The lift screw of an inspection robot is driven from below. This part hangs the motor between the two mast posts, in line with the screw. Datum: the screw's axis and the motor's mounting face.

- Motor: 60 mm square, 50 mm pilot, four M5 threads on a 70 mm circle, 1.5 kg, peak torque 1.6 N m.
- Posts: inner faces 50 mm to each side; front faces 4 mm behind the axis. Each has two M5 threads 70 mm out, 6.5 and 19.5 mm up, and a 4 mm dowel hole 13 mm up, 60.5 mm out on the left and 79.5 mm on the right.
- Coupling: 30 mm across, from 16 to 51 mm up. Its lower clamp screw, 22 mm up, is turned by a key from the front.
- Lift screw: its 10 mm end comes down to 38 mm up, so it stands 13 mm inside the coupling.
- The bearing bridge above starts 62.8 mm up.
- After a motor change the alignment must return by itself.
- 100 a year.

Alignment decides this part, so pilot bore and dowel holes matter more than strength. It is milled from 6061-T6 in two set-ups, and its ears are drilled and reamed in a jig.

The body is 76 mm square and fits between the posts with 12 mm to spare on each side. Two ears, 14 mm thick, lie on the posts' front faces. At first assembly the whole unit comes in from the front, more than 13 mm low, and rises until the coupling is on the screw's end; only then is one dowel driven through each ear into its post. With the dowels in, the unit can't drop off the screw, so the bridge stays in place for a motor change. First the lift's carriage is propped, because only the motor's brake keeps it from running down. Then the lower clamp screw is loosened, the four motor screws are backed out of the motor but left in their holes, and the motor is drawn out downward. The dowels keep the pilot bore in line with the screw, and the bore centres the new motor.

A height of 26 mm takes two screws above each other in each ear, which keeps the hanging motor from tilting. The 50 mm pilot bore runs right through, and the lower end of the coupling turns inside it. That would hide the clamp screw, so a notch 28 mm wide and 10 mm deep opens the front edge for the key.

The part in FreeCAD (millimetres):

```python
"""Motor bridge."""

import math
import FreeCAD as App
import Part
from FreeCAD import Vector

SIDES = (-1, 1)
UP = Vector(0, 0, 1)
DOWN = Vector(0, 0, -1)
BACK = Vector(0, 1, 0)
CLEAR = {3: 3.4, 4: 4.5, 5: 5.5, 6: 6.6, 8: 9}  # ISO 273 medium clearance holes
DOWEL = 4  # ISO 2338 pins, in reamed holes
LEAD_IN = 0.5  # chamfer of the fitting bores
SERVO = 60
SERVO_PILOT = 50
SERVO_PCD = 70
POST_X = 70
POST_Y = -46
RAIL_W = 15
DOWEL_X = (RAIL_W + DOWEL) / 2
SCREW_Y = -50
BRIDGE_T = 26
BRIDGE_EAR = 14
BRIDGE_PITCH = 13
CLAMP_NOTCH = (28, 10)  # in the motor bridge, for the key of the coupling's lower clamp screw


def grid(pitch):
    return [Vector(s * pitch / 2, k * pitch / 2, 0) for s in SIDES for k in SIDES]


def ring(pcd):
    """Four places on the diagonals of a bolt circle."""
    return grid(pcd / math.sqrt(2))


def about(middle, size):
    return middle - size / 2, middle + size / 2


def block(xs, ys, zs):
    return Part.makeBox(xs[1] - xs[0], ys[1] - ys[0], zs[1] - zs[0], Vector(xs[0], ys[0], zs[0]))


def holes(points, face, d, depth):
    """Holes into a face that looks along face."""
    return [Part.makeCylinder(d / 2, depth, p, face * -1) for p in points]


def seat(point, face, d, depth, chamfer=LEAD_IN):
    """A fitting bore with its lead-in."""
    lead_in = Part.makeCone(d / 2 + chamfer, d / 2, chamfer, point, face * -1)
    return holes([point], face, d, depth) + [lead_in]


def outline(points):
    """A face through square corners (u, v), or (u, v, radius) where they are rounded."""
    places = [Vector(p[0], p[1], 0) for p in points]
    corners = []
    for i, p in enumerate(points):
        place = places[i]
        if len(p) > 2:
            r = p[2]
            before = (places[i - 1] - place).normalize()
            after = (places[(i + 1) % len(places)] - place).normalize()
            inward = before + after
            middle = place + inward * (r * (1 - 1 / math.sqrt(2)))
            corners.append((place + before * r, middle, place + after * r))
        else:
            corners.append((place,))
    edges = []
    for i, corner in enumerate(corners):
        edges.append(Part.LineSegment(corners[i - 1][-1], corner[0]).toShape())
        if len(corner) > 1:
            edges.append(Part.Arc(*corner).toShape())
    return Part.Face(Part.Wire(edges))


def both(half):
    """A symmetric outline from its right half."""
    return [*half, *((-p[0], *p[1:]) for p in half[::-1])]


BRIDGE_DOWELS = [Vector(s * POST_X + DOWEL_X, POST_Y - SCREW_Y, BRIDGE_T / 2) for s in SIDES]  # they line the motor up with the screw
BRIDGE_HOLES = [Vector(s * POST_X, POST_Y - SCREW_Y, (BRIDGE_T + k * BRIDGE_PITCH) / 2) for s in SIDES for k in SIDES]


def bridge():
    """A cross piece about the ball screw's axis, with ears that lie on the posts."""
    back, reach, half = POST_Y - SCREW_Y, POST_X + 18, 38
    body = outline(both([
        (half, -half, 5),
        (half, back - BRIDGE_EAR, 8),
        (reach, back - BRIDGE_EAR, 3),
        (reach, back),
        (half, back, 8),
        (half, half, 5),
    ])).extrude(UP * BRIDGE_T)
    return body.cut(
        holes(BRIDGE_HOLES, BACK, CLEAR[5], BRIDGE_EAR)
        + holes(BRIDGE_DOWELS, BACK, DOWEL, BRIDGE_EAR)
    )


cross = bridge()
for tool in seat(Vector(0, 0, 0), DOWN, SERVO_PILOT, BRIDGE_T):
    cross = cross.cut(tool)
cross = cross.cut(holes(ring(SERVO_PCD), DOWN, CLEAR[5], BRIDGE_T))
cross = cross.cut(block(about(0, CLAMP_NOTCH[0]), (-SERVO, 0), (BRIDGE_T - CLAMP_NOTCH[1], BRIDGE_T)))

result = cross.removeSplitter()
Part.show(result)
```
